The carrying bar of a pool robot is a shell that is open below, and this piece closes it, so that the fingers pull on a smooth surface in the brand's yellow with up to 60 N. Taking x from the middle, y behind the rear axle and z above the floor, the bar's rim lies in a plane that rises 34.3° to the rear through y 82, z 181.3, and at the middle it runs from y 82 to 121; towards the sides the bar bends forward, so that its front edge is at y 70 at x ±85 and its rear edge at y 98 at x ±98; inside, two bosses of 6.2 mm diameter with holes for 2.9 mm screws end at x ±59, y 103.5, z 206. Sunlight, chlorinated water and wet hands are normal, and 30,000 are wanted every year.

Bare shell edges would cut into the fingers, so the grip is a plate across them, 196 mm wide, moulded in yellow ASA that stands up to sunlight. It rests on both edges over the middle 140 mm, which is enough for a hand. Further out the bar bends forward, and the plate's tips leave its edges bare.

The hand pulls upwards and presses the plate against the bar's rim, and its two screw wells against the level ends of the bosses, so the 60 N goes straight into the bar. The plate can't slide up the rim's slope, because it would have to rise and the bosses stop it. Even if they took the whole pull, 30 N on the 22 mm² of each end would be only 1.4 MPa. The two screws only keep the plate on. The plate grows from about 2 mm at the front to 3 mm at a soft crease at y 111, where the fingers curl round, and its rear corners are rounded by 8 mm. Its lower edge has an angle of only 57° at the front and stands 2 mm proud of the rim there, so if it were sharp it would cut into the fingers as the bare shell would. It therefore has a radius of 1 mm all round. At the front this takes 1.8 mm of the plate's upright face, which is only 2.2 mm high near the corners, so there is little room for more. The mouths of the two screw wells, which are about as acute at their rear, are rounded by 0.5 mm, and the two front corners by 3 mm.

At the screws the rim plane is at z 196, but the bosses end at z 206. Two hollow wells bridge these 10 mm. Each ends in a 2 mm floor with a 3.3 mm hole, so a short screw reaches the boss and its head lies some 9 mm deep, away from the fingers. The wells stand upright, in the mould's draw direction.

The model, in CadQuery:

```python
"""Grip."""

import math
import cadquery as cq


def slope(angle):
    return math.tan(math.radians(angle))


THIN = 2.0
RIB = 1.6
DRAFT = 1.0
CLEAR = 3.3
SIDES = (-1, 1)
BOW_Z, BOW_SLOPE = 125.4, 34.3  # the plane of the bar's rim: its z at y 0, and its rise to the rear in degrees
GRIP_FRONT, GRIP_CORNER, GRIP_SIDE, GRIP_REAR = 83.7, (98, 75), [(95, 98), (90.5, 109)], (79.4, 118.6)
GRIP_END, GRIP_CREASE, GRIP_SCREW, GRIP_SCREW_Z, GRIP_WELL = 120, 111, (59, 103.5), 206, 11.5
GRIP_EDGE_R, GRIP_MOUTH_R, GRIP_CORNER_R = 1, 0.5, 3  # spare the fingers: lower edge, mouths of the screw wells, front corners
FAR = 400


def lean(depth, angle=DRAFT):
    return abs(depth) * slope(angle)


def both(*places):
    return [(s * x, *rest) for x, *rest in places for s in SIDES]


def flip(point):
    return -point[0], point[1]


def bow_z(y):
    return BOW_Z + y * slope(BOW_SLOPE)


def post(z, places, d, height):
    """Drafted bosses or cores that rise from z, d across at the tip."""
    cone = cq.Solid.makeCone(d / 2 + lean(height), d / 2, height)
    return cq.Workplane("XY", origin=(0, 0, z)).pushPoints(places).eachpoint(lambda loc: cone.moved(loc), True)


def grip_section():
    """The yellow grip seen from below."""
    rear_middle = (GRIP_REAR[0] / 2, GRIP_END - (GRIP_END - GRIP_REAR[1]) / 4)
    wire = (
        cq.Workplane("XY", origin=(0, 0, 150))
        .moveTo(*flip(GRIP_CORNER))
        .threePointArc((0, GRIP_FRONT), GRIP_CORNER)  # no kink in the middle, so that the edge's rounding runs through
        .threePointArc(*GRIP_SIDE)
        .lineTo(*GRIP_REAR)
        .threePointArc(rear_middle, (0, GRIP_END))
        .threePointArc(flip(rear_middle), flip(GRIP_REAR))
        .lineTo(*flip(GRIP_SIDE[1]))
        .threePointArc(flip(GRIP_SIDE[0]), flip(GRIP_CORNER))
        .close()
        .val()
    )
    face = cq.Face.makeFromWires(wire)
    face = face.fillet2D(8, [v for v in face.Vertices() if abs(v.X) > 1 and v.Y > 100])
    face = face.fillet2D(GRIP_CORNER_R, [v for v in face.Vertices() if v.Y < GRIP_CORNER[1] + 0.1])
    return face.outerWire()


x, y = GRIP_SCREW
wells = (
    cq.Workplane("XY", origin=(0, 0, BOW_Z - 1))
    .transformed(rotate=(BOW_SLOPE, 0, 0))
    .rect(FAR, FAR)
    .extrude(FAR)
    .intersect(post(bow_z(y) - 8, both(GRIP_SCREW), GRIP_WELL + 2 * RIB - 0.6, GRIP_SCREW_Z + 8 - bow_z(y)))
)

plate = (
    cq.Workplane("YZ", origin=(-FAR, 0, 0))
    .polyline([
        (70, bow_z(70)),
        (70, bow_z(70) - 2),
        (GRIP_CREASE, bow_z(GRIP_CREASE) - 3.6),
        (GRIP_END + 2, bow_z(GRIP_END + 2) - 1.6),
        (GRIP_END + 2, bow_z(GRIP_END + 2)),
    ])
    .close()
    .extrude(2 * FAR)
    .edges(cq.selectors.NearestToPointSelector((0, GRIP_CREASE, bow_z(GRIP_CREASE) - 3.6)))
    .fillet(10)
)

grip = cq.Workplane("XY", origin=(0, 0, 150)).add(grip_section()).toPending().extrude(80).intersect(plate)
# the lower edge all round, without the upright edges and the crease's lines, which have no length along y
grip = (
    grip.edges()
    .filter(lambda edge: edge.BoundingBox().ylen > 0.1 and edge.Center().z < bow_z(edge.Center().y) - 1)
    .fillet(GRIP_EDGE_R)
)
grip = grip.union(wells)
grip = grip.cut(post(bow_z(y) - 10, both(GRIP_SCREW), GRIP_WELL - 0.6, GRIP_SCREW_Z - THIN + 10 - bow_z(y)))
grip = grip.cut(
    cq.Workplane("XY", origin=(0, 0, GRIP_SCREW_Z)).pushPoints(both(GRIP_SCREW)).circle(CLEAR / 2).extrude(-THIN)
)
# the wells' mouths; their rounding ends just before the crease
left, right = [cq.selectors.NearestToPointSelector((s * x, y, bow_z(y) - 3.3)) for s in SIDES]
grip = grip.edges(left + right).fillet(GRIP_MOUTH_R)

result = grip
```
